When a robot's turret overruns, this part hits a pin on the pedestal and stops it. It is meant to be spoiled by a hard hit and changed within minutes.

Heights are from the pedestal's top. The turret has a flat, upright pad 129 mm from the turning axis, 96 wide, from 61 to 99 high. It has two M8 threads at 79, 36 either side of the middle, and two hardened 12 mm dowels at 77, 21 either side, which stand out 12 mm. The pin is 18 mm thick, its centre 136 mm from the axis and its top at 22. A block under the part's path reaches 12.

A runaway drive pushes with 9.1 kN, which must do no damage. A full-speed hit adds 231 J, to be absorbed within 30 mm of travel and below 30 kN. Any spare must fit without reaming. We need 400 a year, plus spares.

The part is its own buffer, so I want a ductile steel with a guaranteed least yield: S355 plate, 12 mm thick, laser cut and drilled. At that thickness it is centred 135 mm from the axis, close to the pin's centre.

A finger hangs from a 94 mm wide head. Its tip is at 14, which clears the block by 2 mm and overlaps the pin by 8. It widens from 15 mm at the tip to 29 at the root, so it first touches the pin's top edge, 41 mm below the root, and bends along its length and not at one notch. It yields at 355 x (12 x 29² / 6) / 41 = 15 kN, above the drive's 9.1. Fully plastic it resists with about 22 kN, and 231 / (22 - 9.1) gives roughly 18 mm of travel. That is for the weakest plate, before it hardens. So sharp a fold brings the steel up to its tensile strength, which is 470 to 630 MPa in S355. At 488 MPa the finger reaches 488 x (12 x 29² / 4) / 41 = 30 kN, the limit, and at 630 it reaches 39 kN. As drawn it is too strong in nearly any S355, and misses the 30 kN.

The root must be narrowed from 29 to 25.5 mm. The finger then yields at 355 x (12 x 25.5² / 6) / 41 = 11 kN, still above the drive's 9.1. The weakest plate folds at 355 x (12 x 25.5² / 4) / 41 = 16.9 kN and stops the turret within 231 / (16.9 - 9.1) = 29.6 mm, and 30 kN is reached only at 630 MPa. A hard fold can go somewhat beyond the tensile strength, so one narrowed dog from each plate must first be folded in a press, held as on the turret, over an 18 mm pin that meets it 41 mm below the root. The plate is used only if the force stays below 30 kN until the finger has taken 231 J, plus 9.1 J for each millimetre of travel, and if that takes no more than 30 mm.

The dowels carry the shear, through 12.2 mm holes that let any spare slide on. Two M8 screws in 9 mm holes only hold the plate to its pad.

The part in OpenSCAD (millimetres):

```openscad
/*
Stop dog, lying flat: z = 0 is the face on the turret's pad, and x = 0 the middle.

y is the height above the pedestal's underside; its top is at y = 245.
*/

$fn = 96;
eps = 0.01;

CLEARANCE = 9;  // M8
DOG_HOLES = [[-36, 324], [36, 324]];
DOG_DOWELS = [[-21, 322], [21, 322]];
DOG_DOWEL_HOLE = 12.2;  // in the dog: the dowels are its shear pins, and any spare dog goes over them
DOG_T = 12;
DOG_OUTLINE = [  // x, y, radius
    [-47, 337, 4], [-47, 313, 4], [-14.5, 307, 6], [-7.5, 259, 0.5],
    [7.5, 259, 0.5], [14.5, 307, 6], [47, 313, 4], [47, 337, 4]
];

function xy(p) = [p[0], p[1]];
function unit(v) = v / norm(v);

// For each corner [x, y, radius], the points of the arc that takes its place.
function rounded(points) = [
    for (k = [0 : len(points) - 1])
        let (
            n = len(points),
            tip = xy(points[k]),
            r = points[k][2],
            a = unit(xy(points[(k + n - 1) % n]) - tip),
            b = unit(xy(points[(k + 1) % n]) - tip),
            half = acos(a * b) / 2,
            middle = tip + unit(a + b) * r / sin(half),
            start = tip + a * r / tan(half) - middle,
            from = atan2(start[1], start[0]),
            sweep = -sign(cross(a, b)) * (180 - 2 * half),
            steps = ceil($fn * abs(sweep) / 360)
        )
        for (i = [0 : steps])
            let (angle = from + sweep * i / steps)
            middle + r * [cos(angle), sin(angle)]
];

module drill(at, d, depth) {
    for (p = at)
        translate([p[0], p[1], -eps])
            cylinder(d = d, h = depth + 2 * eps);
}

difference() {
    linear_extrude(height = DOG_T)
        polygon(rounded(DOG_OUTLINE));
    drill(DOG_HOLES, CLEARANCE, DOG_T);
    drill(DOG_DOWELS, DOG_DOWEL_HOLE, DOG_T);
}
```
